Socket of an above-knee prosthesis for a 100 kg wearer. It holds the stump by suction. Datum: centre of the screw square on its flat lower end, x toward the inner side, y toward the rear, z up.

- Stump, from a scan: about 98 by 91 mm at its end, and 145 by 136 mm some 115 mm higher. The brim must be high at the hip, low in the groin, and give the ischium a seat.
- Below: a steel adapter with a 41 mm bore and four M6 on a 36 mm square.
- Inside, on the floor: a ring 70 mm across, 32 mm bore, 5 mm thick, under a 10 mm pad. Sleeves 9 mm outside surround the screws and take their preload. Ring, screws and sleeves are bedded in sealant, which keeps the socket airtight.
- Also fitted: a valve with a 16 mm body and 24 mm head, low at the inner rear; a battery of 35 by 71 mm on the inner side; an M3 insert, 4 by 4 mm, on the outer side at z = 171, for a marker with a 9 mm foot.
- Proof moment at the floor: 260 N m.
- Sweat inside, washed often.
- Ten a year, no two alike.

No two stumps are alike, so a mould would serve once. I print the socket in PA12 straight from the scan.

The moment enters through a 36 mm screw square, so the material goes there: a 13 mm floor that runs into a wall about 9 mm thick. The wall thins to 4 mm by z = 65, and grows to 5.5 mm at the brim, where the edge rolls outward so that it doesn't cut. The brim stands about 300 mm high at the hip and some 42 mm lower in the groin.

Plastic creeps under screw preload, so the screws pass through 9.2 mm holes that take the sleeves. A ring 40.4 mm across and 3 mm tall under the floor centres the adapter. A 31.4 mm boss inside centres the ring and ends flush with it.

The battery gets a flat land, the valve a round boss and the marker a conical pad, since the skin is curved everywhere. A vee groove in front lets the fitter read the alignment.

The model, in build123d:

```python
"""Socket."""

import functools
import math
from bisect import bisect
from build123d import *

ADAPTER_HOLLOW = 41
FOUR_HOLE = 36
ANCHOR_BORE = 32
ANCHOR_T = 5
LIMITER_D = 9
SOCKET_ROWS = [(0, -40, 44, -39, 39, 2), (13, -48, 55, -48, 48, 2), (27, -52, 61, -53, 53, 2), (48, -56, 67, -58, 58, 2.1), (72, -61, 73, -62, 63, 2.1), (107, -69, 76, -67, 69, 2.1),
               (142, -75, 78, -71, 73, 2.1), (177, -79, 80, -74, 77, 2.1), (210, -83, 83, -77, 80, 2.1), (250, -88, 86, -80, 84, 2.1), (280, -92, 88, -82, 86, 2.1)]
SOCKET_WALL, SOCKET_FLOOR, SOCKET_PILOT = 4, 13, 3
END_WALL, END_WALL_TO, BRIM_WALL, BRIM_FROM = 10, 65, 5.5, 220  # the wall thickens toward the floor and toward the brim
BRIM = [(46, 4, 9), (38, 11, 24), (36, 7, 18), (16, 2, 8), (4, 0, 5), (18, 0, 7), (40, 4, 12), (48, 2, 12)]
BRIM_ROLL = [(0.06, 0, 5), (0.25, 0, 9.5), (0.55, 0, 12), (0.85, 0.3, 13.2), (1, 1.5, 14.3), (1, 3, 17), (1, 1.5, 19.6), (0.85, -1, 20.3), (0.55, -3, 19.3), (0.25, -4.5, 15), (0.06, -5.3, 7.5)]  # over the rolled edge: share of the flare, out, up
BEARINGS = 24  # points round each ring of the socket
TICK_AT, TICK_LEAN, TICK_L, TICK_W = (-1, -62.8, 75), 8.5, 25, 2  # the tick by which the socket's alignment is read
VALVE_Z, VALVE_OUT, VALVE_TURN, VALVE_TILT, VALVE_D, VALVE_L, VALVE_HEAD = 36, 65, 40, 13, 16, 11, 24  # just over the end pad, between the inner side and the rear
WRAP_PLAY = 0.3
BOND = 0.1
BATTERY_Z = 135
BATTERY_OUT = 78
BATTERY_TURN = -17
BATTERY_TILT = 2.5
BATTERY_LAND = (28, 60)
MARKER_FOOT = 9
THIGH_MARKER_Z, THIGH_PAD_X, THIGH_PAD_D, INSERT_D, INSERT_L = 171, -81, 20, 4, 4
UP, DOWN = (Align.CENTER, Align.CENTER, Align.MIN), (Align.CENTER, Align.CENTER, Align.MAX)


def even(rows):
    """Rows at even steps, on curves that pass through the given ones and never overshoot them."""
    flat = [(*r[:5], *(r[5] if isinstance(r[5], tuple) else (r[5], r[5])), r[6]) for r in rows]
    steps = [math.hypot(b[0] - a[0], max(abs(v - u) for u, v in zip(a[1:5], b[1:5]))) for a, b in zip(flat, flat[1:])]
    rates = [[(v - u) / h for u, v in zip(a, b)] for a, b, h in zip(flat, flat[1:], steps)]
    slopes = [rates[0], *([2 * p * q / (p + q) if p * q > 0 else 0 for p, q in zip(a, b)] for a, b in zip(rates, rates[1:])), rates[-1]]
    out, count = [], min(max(round(sum(steps) / 9), 18), 36)
    for i in range(count):
        s, k = i * sum(steps) / (count - 1), 0
        while k < len(steps) - 1 and s > steps[k]:
            s, k = s - steps[k], k + 1
        t, h = s / steps[k], steps[k]
        r = [(1 + 2 * t) * (1 - t) ** 2 * a + t * (1 - t) ** 2 * h * p + t * t * (3 - 2 * t) * b + t * t * (t - 1) * h * q for a, b, p, q in zip(flat[k], flat[k + 1], slopes[k], slopes[k + 1])]
        out.append((*r[:5], (r[5], r[6]), r[7]))
    return out


def side(x, y=0, z=0):
    """A place on the face at x that looks outward along x."""
    return Plane((x, y, z), x_dir=(0, 1, 0), z_dir=(math.copysign(1, x), 0, 0)).location


def battery_seat():
    return Rot(0, 0, BATTERY_TURN) * Pos(BATTERY_OUT, 0, BATTERY_Z) * Rot(0, BATTERY_TILT, 0) * side(1e-9)


def valve_seat():
    return Rot(0, 0, VALVE_TURN) * Pos(VALVE_OUT, 0, VALVE_Z) * Rot(0, VALVE_TILT, 0) * side(1e-9)


def ease(value, start, end):
    t = min(max((value - start) / (end - start), 0), 1)
    return t * t * (3 - 2 * t)


def socket_ring(rows, height, share=0.0, out=0.0, up=0.0):
    """A ring round the socket, so far outside its skin. The higher it lies, the more it follows the brim."""
    top, points = rows[-1][0], []
    for k in range(BEARINGS):
        turn = (0.25 + k / BEARINGS) % 1
        n, part = divmod(turn * len(BRIM), 1)
        dip, press, flare = (a + (b - a) * ease(part, 0, 1) for a, b in zip(BRIM[int(n)], BRIM[(int(n) + 1) % len(BRIM)]))
        z = height - dip * (max(height - SOCKET_FLOOR, 0) / (top - SOCKET_FLOOR)) ** 2
        i = min(bisect([row[0] for row in rows], z), len(rows) - 1)
        low, high = ((*row[:5], row[5][0]) for row in rows[i - 1:i + 1])
        _, x0, x1, y0, y1, power = (a + (b - a) * (z - low[0]) / (high[0] - low[0]) for a, b in zip(low, high))
        c, s, grow = math.cos(2 * math.pi * turn), math.sin(2 * math.pi * turn), out + share * flare - press * ease(height, BRIM_FROM, top)
        full = (abs(c) ** power + abs(s) ** power) ** (-1 / power)
        points.append(((x0 + x1) / 2 + c * (full * (x1 - x0) / 2 + grow), (y0 + y1) / 2 + s * (full * (y1 - y0) / 2 + grow), z + up))
    return Wire(Edge.make_spline(points, periodic=True, parameters=list(range(BEARINGS + 1))))


@functools.cache
def socket_wall():
    """One loft: up the outside, over the rolled brim and down the inside to the floor."""
    rows = even([(*row, 0) for row in SOCKET_ROWS])
    top, steps = rows[-1][0], len(rows) - 3
    wall = lambda z: SOCKET_WALL + (END_WALL - SOCKET_WALL) * ease(z, END_WALL_TO, 0) + (BRIM_WALL - SOCKET_WALL) * ease(z, BRIM_FROM, top)
    inside = [top + (SOCKET_FLOOR - top) * k / steps for k in range(steps + 1)]
    return Solid.make_loft([*(socket_ring(rows, row[0]) for row in rows), *(socket_ring(rows, top, *roll) for roll in BRIM_ROLL), *(socket_ring(rows, z, out=-wall(z)) for z in inside)])


with BuildPart() as socket:
    add(socket_wall())
    with Locations(battery_seat()):  # flat land for the battery
        Box(*BATTERY_LAND, SOCKET_WALL, align=DOWN)
    with Locations(side(THIGH_PAD_X, 0, THIGH_MARKER_Z)):  # foot of the thigh marker
        Cone(THIGH_PAD_D / 2 + 2, MARKER_FOOT / 2 + 1, SOCKET_WALL + 0.5, align=DOWN)
    with Locations(valve_seat()):
        Cylinder(VALVE_HEAD / 2 + 1, VALVE_L - 3, align=DOWN)
        Cylinder(VALVE_D / 2 + 0.2, 2 * VALVE_L, align=DOWN, mode=Mode.SUBTRACT)
    with Locations(Pos(*TICK_AT) * Rot(TICK_LEAN, 0, 0) * Rot(0, 0, 45)):  # a vee groove
        Box(TICK_W, TICK_W, TICK_L, mode=Mode.SUBTRACT)
    Cylinder(ADAPTER_HOLLOW / 2 - WRAP_PLAY, SOCKET_PILOT, align=DOWN)  # a ring that centres the adapter
    Cylinder(ADAPTER_HOLLOW / 2 - WRAP_PLAY - SOCKET_PILOT, SOCKET_PILOT, align=DOWN, mode=Mode.SUBTRACT)
    Cylinder(ANCHOR_BORE / 2 - WRAP_PLAY, SOCKET_FLOOR + ANCHOR_T, align=UP)  # centres the anchor plate, flush with it
    with GridLocations(FOUR_HOLE, FOUR_HOLE, 2, 2):  # for the sleeves that take the screws' preload
        Cylinder(LIMITER_D / 2 + BOND, SOCKET_FLOOR + 1, align=UP, mode=Mode.SUBTRACT)
    with Locations(side(THIGH_PAD_X, 0, THIGH_MARKER_Z)):
        Cylinder(INSERT_D / 2, INSERT_L + 1, align=DOWN, mode=Mode.SUBTRACT)

result = socket.part
```
